This shell closes a toy robot's head from behind. A locked coin drawer slides out through it.

Measure from the seam, midway between the ears; z is up, mm.
- Front shell: 83 wide, 81.5 high from z -47.5 to 34, corners 19, crown arched to a radius of 400, wall 1.5, with a 0.9 tongue on the inner half of the wall. Its screw posts at x ±30, z -36 and 22 end 4 ahead of the seam, for 2.6 x 8 screws.
- Drawer: its back panel is 48 wide, from z -31.5 to 20.5. It leans 5.5 degrees, its top further back, lies 44.3 behind the seam at z -6, and should close the head flush. A fingernail must get under it.
- Lock: a cam 7 wide rises to z 25.5, its rear face 42.5 behind the seam.
- Neck: 26.2 across, axis 2.5 ahead of the seam. Its flange reaches 18.5 from that axis, with its top at z -43.95, and carries a 26 x 2 rubber ring that the shell must squeeze by a fifth. Ears: tubes 41.4 across on the x axis, each with four posts 4 across, 15.9 ahead of and behind the seam at z ±14.3. The ear boards' outer faces, at x ±39, bear on the side walls. Coin slot: 32 x 3.5 in the crown, centred on the seam.
- A child may pull the locked drawer with 70 N.

Yearly need: 100,000.

The drawer's panel sets the shape: the shell's back leans 5.5 degrees in the same plane, so panel and head close flush. For that, the rounding of the shell's back edge must start above the panel's top edge at z 20.5. At 14 mm it would start at about z 17 to 18 and leave the panel 0.3 to 0.4 mm proud. 11 mm would do for the panel, but the lock's catch needs 8 mm, which starts at about z 24. The opening has 0.15 mm of room at the sides. Under the panel it drops another 0.8 mm over most of the width, for a fingernail.

The lock needs something to catch on. Two 1 mm ribs stand on the back wall above the opening and end 0.15 mm behind the cam. The cam overlaps them by 4.7 mm, so a 70 N pull bears with 70 / (2 x 4.7) = 7.4 MPa. The weak spot is the wall above the opening. With ribs on the back alone it would bend from the crown, 9 mm above the middle of the overlap: even if the opening's whole 48 mm share the load, that makes 70 x 9 / (48 x 1.5² / 6) = 35 MPa. ABS yields at about 40, and the middle takes more than its share: spread at 45 degrees from the two ribs, the load reaches only 5 + 2 x 9 = 23 mm of the crown, which makes 73 MPa. So both ribs run on under the crown, from the back to 25 mm behind the seam. Over the cam they stay above z 26, 0.3 mm clear of its corner as it turns. Under the crown they are at least 5 mm deep, and with 23 mm of wall their section modulus is 21.7 mm³, so the pull makes 70 x 9 / 21.7 = 29 MPa. Where they end, the load has spread to 5 + 2 x (9 + 22) = 67 mm, and the bare crown takes 70 x 9 / (67 x 1.5² / 6) = 25 MPa. Longer ribs would only sink the crown's face more: draft thickens these to 1.5 mm at the back, and would thicken ribs that start 5 mm behind the seam to 1.9.

The tightest place is the bend over the cam's top, 4 mm above the middle of the overlap, where the load has spread to 13 mm of wall. With the edge rounded at 11 mm, only 1.7 mm of rib would fit between cam and wall: a section modulus of 5.4 mm³, and 70 x 4 / 5.4 = 52 MPa. Rounded at 8 mm, the edge leaves 2.9 mm of rib and 9.3 mm³, so the pull makes 70 x 4 / 9.3 = 30 MPa. That is the highest stress in the catch, and three quarters of the yield.

Injection moulded ABS, 1.5 mm thick, with the seam through ears, neck and coin slot, so that these are open notches and the mould needs no slides. A rebate takes the front shell's tongue. Four deep wells carry the screws from the back to the front shell's posts, which keeps the screws short.

CAD program (CadQuery, mm):

```python
"""Head rear. X runs across, Y is the height above the floor, with the ears' axis at 208, and Z runs forward from the seam."""

import math
import cadquery as cq

WALL, SUNK = 1.5, 0.5  # SUNK: how near the outside a rib or post ends
RIB_DRAFT, SHUT_DRAFT = 0.6, 4  # SHUT_DRAFT: where cavity and core shut on each other
THIN_RIB = 1.0
LIP = 0.9
PLAY = 0.1
SHELL_SCREW = (2.6, 8, 4.9, 2.16)
HEAD_Y, HEAD_HALF, HEAD_BOTTOM, HEAD_TOP, HEAD_R, CROWN_R = 24, 41.5, 160.5, 242, 19, 400
FACE_Z = 202
NAPE, NAPE_LEAN, NAPE_EDGE, NAPE_DRAFT = 44.3, 5.5, 8, 1.5  # NAPE_EDGE: it starts above the drawer's panel and leaves depth for the ribs over the cam
HEAD_SCREWS, HEAD_JOINT = [(x, z) for x in (-30, 30) for z in (172, 230)], 4
COIN_SLOT = (32, 3.5)
EAR_X = HEAD_HALF + PLAY
EAR_Z = 208
EAR_TUBE_D, EAR_POST_D, EAR_POST_R, EAR_BOARD_Z, EAR_PADS_Z = 41.4, 4, 21.4, -2.6, (EAR_Z - 17, EAR_Z + 8)
FIN_ANGLE = 42
NECK_Y = 21.5
NECK_GROOVE = 26.2
NECK_LUG_R = 18.5
NECK_FLANGE = HEAD_BOTTOM + WALL + 0.55
NECK_RING = (26, 2)
DRAWER_HALF = 24
DRAWER_FLOOR = 176.5
DRAWER_RIM = 214
DRAWER_TOP = 228.5
DRAWER_GAP = 0.9
LOCK_Z = 221
LOCK_Y = NAPE + (LOCK_Z - FACE_Z) * math.tan(math.radians(NAPE_LEAN))
CAM_FACE, CAM_REACH = -3.6, 12.5


def slope(angle):
    return math.tan(math.radians(angle))


def post(d, at, tip, root):
    """A round post of diameter d at its tip, growing toward its root."""
    high = tip - root
    return cq.Workplane(obj=cq.Solid.makeCone(
        d / 2, d / 2 + high * slope(RIB_DRAFT), high, cq.Vector(*at, tip), cq.Vector(0, 0, -1)))


def rib(x0, x1, y0, y1, tip, root, angle=RIB_DRAFT):
    """A rib with that outline at its tip, growing toward its root."""
    wide, high, deep = x1 - x0, y1 - y0, tip - root
    grow = deep * slope(angle)
    return cq.Workplane("top", origin=(x0, y0, tip)).wedge(
        wide, deep, high, -grow, -grow, wide + grow, high + grow, centered=False)


def head_outline(inset):
    """The head seen from the front: a rounded square with an arched crown."""
    half = HEAD_HALF - inset
    shoulder = HEAD_TOP - CROWN_R + math.sqrt((CROWN_R - inset) ** 2 - half ** 2)
    outline = (
        cq.Workplane("XY")
        .moveTo(-half, HEAD_BOTTOM + inset)
        .lineTo(half, HEAD_BOTTOM + inset)
        .lineTo(half, shoulder)
        .threePointArc((0, HEAD_TOP - inset), (-half, shoulder))
        .close()
    )
    return cq.Sketch().face(outline.val()).vertices().fillet(HEAD_R - inset)


def head_skin(inset=0):
    """The rear half of the head."""
    # The leaning back of the head, its normal pointing in
    nape_plane = cq.Plane((0, FACE_Z, -NAPE), (1, 0, 0), (0, slope(NAPE_LEAN), 1))
    behind = cq.Workplane(nape_plane).workplane(offset=inset).rect(200, 200).extrude(-30)
    return (
        cq.Workplane("back")
        .placeSketch(head_outline(inset))
        .extrude(NAPE + 8, taper=NAPE_DRAFT)
        .cut(behind)
        .faces("<Z").edges()
        .fillet(NAPE_EDGE - inset)
    )


def neck_fin(root):
    """A fin that reaches over the neck's flange and squeezes its ring by a fifth."""
    top, axis = NECK_FLANGE + WALL, HEAD_Y - NECK_Y
    ring = (
        cq.Workplane("top", origin=(0, HEAD_BOTTOM, axis))
        .circle(NECK_GROOVE / 2 + 0.8 * NECK_RING[1])
        .extrude(top + 5 - HEAD_BOTTOM)
    )
    flange = rib(-6, 6, HEAD_BOTTOM, top + 0.4, 0, axis - (NECK_LUG_R + 0.3), -RIB_DRAFT)
    return rib(2.4, 2.4 + THIN_RIB, HEAD_BOTTOM + 1, top + 2.6, axis - 7.5, root).cut(ring).cut(flange)


def ear_opening():
    """The hole in a side wall: round for the ear's tube, and notched for its posts."""
    u = EAR_POST_R * math.cos(math.radians(FIN_ANGLE))
    v = EAR_POST_R * math.sin(math.radians(FIN_ANGLE))
    wide = EAR_POST_D + 0.3
    side = cq.Workplane("right", origin=(HEAD_HALF - 5, EAR_Z, 0))
    opening = side.circle(EAR_TUBE_D / 2 + 0.15).extrude(8)
    for k in (-1, 1):
        notch = (
            cq.Workplane("right", origin=(HEAD_HALF - 5, EAR_Z, 0))
            .center(0.75 * u, k * (v + u / 4 * slope(SHUT_DRAFT)))
            .slot2D(u / 2 / math.cos(math.radians(SHUT_DRAFT)) + wide, wide, -k * SHUT_DRAFT)
            .extrude(8)
        )
        opening = opening.union(notch)
    return opening


def drawer_opening():
    """The hole for the drawer, with a gap under it for a fingernail."""
    side, sill = DRAWER_HALF + 0.15, DRAWER_HALF - 2.5
    low, high = DRAWER_FLOOR - 0.1, DRAWER_TOP + 0.15
    outline = cq.Sketch().rect(2 * side, high - low).vertices().fillet(0.5)
    return (
        cq.Workplane("back", origin=(0, (low + high) / 2, 8 - NAPE))
        .placeSketch(outline)
        .extrude(16, taper=-RIB_DRAFT)
        .union(rib(-sill, sill, DRAWER_FLOOR - DRAWER_GAP, DRAWER_RIM, 8 - NAPE, -NAPE - 8))
    )


root = -NAPE - 6
within = head_skin(SUNK)
shell = head_skin().cut(head_skin(WALL))

# Screw wells, and two ribs that the lock's cam catches on; they run on over the cam and under the crown, which takes the pull
well_room = within.union(
    cq.Workplane("XY", origin=(-36, 165, -1)).box(72, 72, HEAD_JOINT + 1, centered=False))
for at in HEAD_SCREWS:
    shell = shell.union(post(SHELL_SCREW[2] + 2.6, at, HEAD_JOINT, root).intersect(well_room))

ribs = [
    neck_fin(root),
    # Low ribs on the side walls, on which the ear boards bear
    *[rib(EAR_X + EAR_BOARD_Z + 0.3, HEAD_HALF, z, z + THIN_RIB, -2, root) for z in EAR_PADS_Z],
    rib(1.5, 1.5 + THIN_RIB, DRAWER_TOP + 0.3, HEAD_TOP, -LOCK_Y - CAM_FACE - 0.15, root),
    rib(1.5, 1.5 + THIN_RIB, LOCK_Z + CAM_REACH + 0.7, HEAD_TOP, -25, root),
]
for piece in ribs:
    trimmed = piece.intersect(within)
    shell = shell.union(trimmed).union(trimmed.mirror("YZ"))

# The rebate along the seam
rebate = (
    cq.Workplane("back").placeSketch(head_outline(WALL / 2 - PLAY / 2)).extrude(LIP + PLAY)
    .cut(cq.Workplane("back").placeSketch(head_outline(WALL + 0.4)).extrude(LIP + PLAY))
)
shell = shell.cut(rebate).cut(drawer_opening())

# The openings that the seam divides: coin slot, neck and ears
coin_slot = rib(-COIN_SLOT[0] / 2, COIN_SLOT[0] / 2, HEAD_TOP - 3, HEAD_TOP + 3, 0, -COIN_SLOT[1] / 2, -SHUT_DRAFT)
neck = (
    cq.Workplane("top", origin=(0, HEAD_BOTTOM - 1.5, HEAD_Y - NECK_Y))
    .circle(NECK_GROOVE / 2 + PLAY)
    .extrude(5)
)
ear = ear_opening()
shell = shell.cut(coin_slot).cut(neck).cut(ear).cut(ear.mirror("YZ"))

for at in HEAD_SCREWS:
    counterbore = post(SHELL_SCREW[2] + 0.4, at, HEAD_JOINT - 1.8, -NAPE - 5)
    clearance = cq.Workplane("XY").center(*at).circle((SHELL_SCREW[0] + 0.3) / 2).extrude(HEAD_JOINT)
    shell = shell.cut(counterbore).cut(clearance)

result = shell
```
